Please design the ring that insulates the rear end of a 200 V motor's stator, guides its winding and carries its connection board. Heights are from the stack's end face.

The stack has twelve teeth, one every 30° from 0°, 4.4 mm wide between radii 17.1 and 24.6, with tips 2 mm apart. Behind each is a 1.1 mm hole at radius 25.2. Slot liners stand 2.3 high. Each tooth gets 90 turns of 0.375 mm wire, building up 3.2 mm.

The board lies at 6.2 and is 1 mm thick. Two 1.2 mm slots per tooth, 2.3 either side of its centre line, run outward from radius 22.2. A wider notch at 270° opens from radius 24.4.

The frame's bore is 56 round the stack, which enters from the front, and 53 round this ring. At 90° it has a window, from 8.6 toward 180° to 1.1 toward 0°, that must set the stator's angle. The stator's bore is 32.2. Wire stays 2.5 mm from iron along surfaces, at up to 130 °C. Volume: 60,000 a year.

The wire needs a smooth, heat-resistant former on every tooth, and there are twelve teeth, so one moulded ring of flame-retardant PBT-GF30 does the work of many pieces.

Each tooth has a bed 2.7 mm high, 0.4 mm above the liner ends, with R0.6 edges for the wire. A nose 4.7 mm high and a cheek 6.2 mm high hold the coil in. The cheeks also support the board, 0.3 mm above the coil.

Two 1 mm posts per tooth take the wire ends during winding and then enter the board's slots. A 25th post at 270° fits only the wide notch, so the board cannot go on turned.

Four pegs, 1.16 mm in 1.1 mm holes and 1.4 mm long, hold the ring until the winding draws it down. A lug 9.3 mm wide reaches radius 27.6, which is 1.1 mm into the frame's window.

The gate sits on a flat 0.5 mm deep in the rim, so its stub stays inside the 52.2 mm outline.

The model, in FreeCAD:

```python
"""Terminal insulator."""

import math
import FreeCAD as App
import Part
from FreeCAD import Vector

SIZE = 60
LEAD_IN = 0.3
TEETH = 12
TOOTH_W, TIP_BACK, YOKE_FACE, SLOT_FLOOR, SLOT_MOUTH = 4.4, 17.1, 24.6, 25.2, 2
PEG_AT, PEG_HOLE, PEG_FIT, PEG_LENGTH, PEGS = 25.2, 1.1, 0.06, 1.4, 4
BED_H, BED_R, NOSE_H, INSULATOR_D = 2.7, 0.6, 4.7, 52.2
CHEEK_T, CHEEK_W, CHEEK_H = 1.2, 6.6, 6.2
GATE_FLAT = 25.6  # from the axis: the gate's vestige of up to 0.5 stays inside the insulator's rim
WIRE_POST_D, WIRE_POST_H, KEY_POST_ANGLE = 1, 1.2, 270
KEY_TO, KEY_H, KEY_PLAY = 27.6, 1.2, 0.4  # the lug that clocks the stator in the frame's window
TAIL_V = 2.3
RESIN_ID = 32.3
TOOTH_PITCH = 360 / TEETH
CHEEK_MIDDLE = YOKE_FACE + CHEEK_T / 2
PLASTIC_DRAFT, SLIGHT_DRAFT = 1, 0.6
POWER_ASIDE = -5.6
WELL_ACROSS = (-3.2, 6.9)

ORIGIN, Z_DIR = Vector(0, 0, 0), Vector(0, 0, 1)


def turned(point, degrees):
    c, s = math.cos(math.radians(degrees)), math.sin(math.radians(degrees))
    return point[0] * c - point[1] * s, point[0] * s + point[1] * c


TOOTH_ANGLES = [90 - k * TOOTH_PITCH for k in range(TEETH)]
SLOT_ANGLES = [a + TOOTH_PITCH / 2 for a in TOOTH_ANGLES]


def drafted(corners, start, end, angle):
    """A convex polygon, counterclockwise, extruded from start to end; it narrows by the angle, or widens if that is negative."""
    inset = (end - start) * math.tan(math.radians(angle))
    count = len(corners)
    base = [Vector(x, y, start) for x, y in corners]
    top = []
    for k in range(count):
        n1 = Z_DIR.cross(base[k] - base[k - 1]).normalize()
        n2 = Z_DIR.cross(base[(k + 1) % count] - base[k]).normalize()
        top.append(base[k] + (n1 + n2) * (inset / (1 + n1.dot(n2))) + Vector(0, 0, end - start))
    sides = [[base[k - 1], base[k], top[k], top[k - 1]] for k in range(count)]
    faces = [Part.Face(Part.makePolygon(loop + loop[:1])) for loop in [base, top] + sides]
    return Part.makeSolid(Part.makeShell(faces))


def rectangle(x1, x2, y1, y2):
    return [(x1, y1), (x2, y1), (x2, y2), (x1, y2)]


def slot_floor():
    """The two corners of the floor of the slot that is centred on +X."""
    half = math.radians(TOOTH_PITCH / 2)
    y = (SLOT_FLOOR * math.cos(half) - YOKE_FACE) / math.sin(half)
    return [(SLOT_FLOOR, y), (SLOT_FLOOR, -y)]


def gate_flat():
    """A flat across the back of one tooth, on which the insulator is gated."""
    return drafted(rectangle(-CHEEK_W, CHEEK_W, -GATE_FLAT - 4, -GATE_FLAT), 0, CHEEK_H + WIRE_POST_H, -SLIGHT_DRAFT)


def make_tooth():
    """The tooth on +X."""
    bed = Part.makeBox(YOKE_FACE - TIP_BACK + 0.6, TOOTH_W, BED_H, Vector(TIP_BACK - 0.3, -TOOTH_W / 2, 0))
    bed = bed.makeFillet(BED_R, [e for e in bed.Edges if e.BoundBox.XLength > 1 and e.CenterOfMass.z > BED_H - 0.01])

    half = math.radians(TOOTH_PITCH / 2)
    back, tip = TIP_BACK - 3, TIP_BACK
    w_back, w_tip = [x * math.tan(half) - SLOT_MOUTH / 2 / math.cos(half) for x in (back, tip)]
    nose = drafted([(back, -w_back), (tip, -w_tip), (tip, w_tip), (back, w_back)], 0, NOSE_H, SLIGHT_DRAFT)
    bore = Part.makeCone(RESIN_ID / 2, RESIN_ID / 2 + NOSE_H * math.tan(math.radians(SLIGHT_DRAFT)), NOSE_H)
    nose = nose.cut(bore.rotated(ORIGIN, Z_DIR, 180))  # the seam is away from the nose

    cheek = drafted(rectangle(YOKE_FACE, YOKE_FACE + CHEEK_T, -CHEEK_W / 2, CHEEK_W / 2), BED_H, CHEEK_H, PLASTIC_DRAFT)
    return bed, nose, cheek


def make_insulator():
    """The ring on one end of the stack. Each tooth has a rounded bed for the wire between a nose and a cheek; bed, nose and rim back the liners' ends."""
    # the seam is where the gate flat goes
    ring = Part.makeCylinder(INSULATOR_D / 2, BED_H).rotated(ORIGIN, Z_DIR, -90)
    corners = [Vector(*turned(p, a), 0) for a in SLOT_ANGLES[::-1] for p in slot_floor()]
    ring = ring.cut(Part.Face(Part.makePolygon(corners + corners[:1])).extrude(Vector(0, 0, BED_H)))

    bed, nose, cheek = make_tooth()
    tooth = bed.fuse(nose)
    teeth = [tooth.rotated(ORIGIN, Z_DIR, k * TOOTH_PITCH) for k in range(TEETH)]
    cheeks = [cheek.rotated(ORIGIN, Z_DIR, k * TOOTH_PITCH) for k in range(TEETH)]

    peg_r = (PEG_HOLE + PEG_FIT) / 2
    peg = Part.makeCylinder(peg_r, PEG_LENGTH - LEAD_IN, Vector(PEG_AT, 0, LEAD_IN - PEG_LENGTH))
    peg = peg.fuse(Part.makeCone((PEG_HOLE - LEAD_IN) / 2, peg_r, LEAD_IN, Vector(PEG_AT, 0, -PEG_LENGTH)))
    pegs = [peg.rotated(ORIGIN, Z_DIR, TOOTH_PITCH + k * 360 / PEGS) for k in range(PEGS)]

    return ring.multiFuse(teeth + cheeks + pegs).removeSplitter()


def make_terminal_insulator():
    """The rear ring. The winder ties each wire end to a post; the posts then locate the connection ring, and an odd one clocks it."""
    posts = [turned((CHEEK_MIDDLE, side * TAIL_V), a) for a in TOOTH_ANGLES for side in (1, -1)] + [turned((CHEEK_MIDDLE, 0), KEY_POST_ANGLE)]
    post = Part.makeCone(WIRE_POST_D / 2, WIRE_POST_D / 2 - WIRE_POST_H * math.tan(math.radians(PLASTIC_DRAFT)), WIRE_POST_H)
    post = post.rotated(ORIGIN, Z_DIR, -90)  # the seam is on the gate's side
    insulator = make_insulator().multiFuse([post.translated(Vector(x, y, CHEEK_H)) for x, y in posts])
    insulator = insulator.cut(gate_flat())

    # the key
    key_w = WELL_ACROSS[1] - WELL_ACROSS[0] - 2 * KEY_PLAY
    key_x = POWER_ASIDE + sum(WELL_ACROSS) / 2
    key = Part.makeCylinder(KEY_TO, KEY_H).cut(Part.makeCylinder(INSULATOR_D / 2 - 0.4, KEY_H))
    key = key.common(Part.makeBox(key_w, SIZE, KEY_H, Vector(key_x - key_w / 2, 0, 0)))
    return insulator.fuse(key).removeSplitter()


result = make_terminal_insulator()
Part.show(result)
```
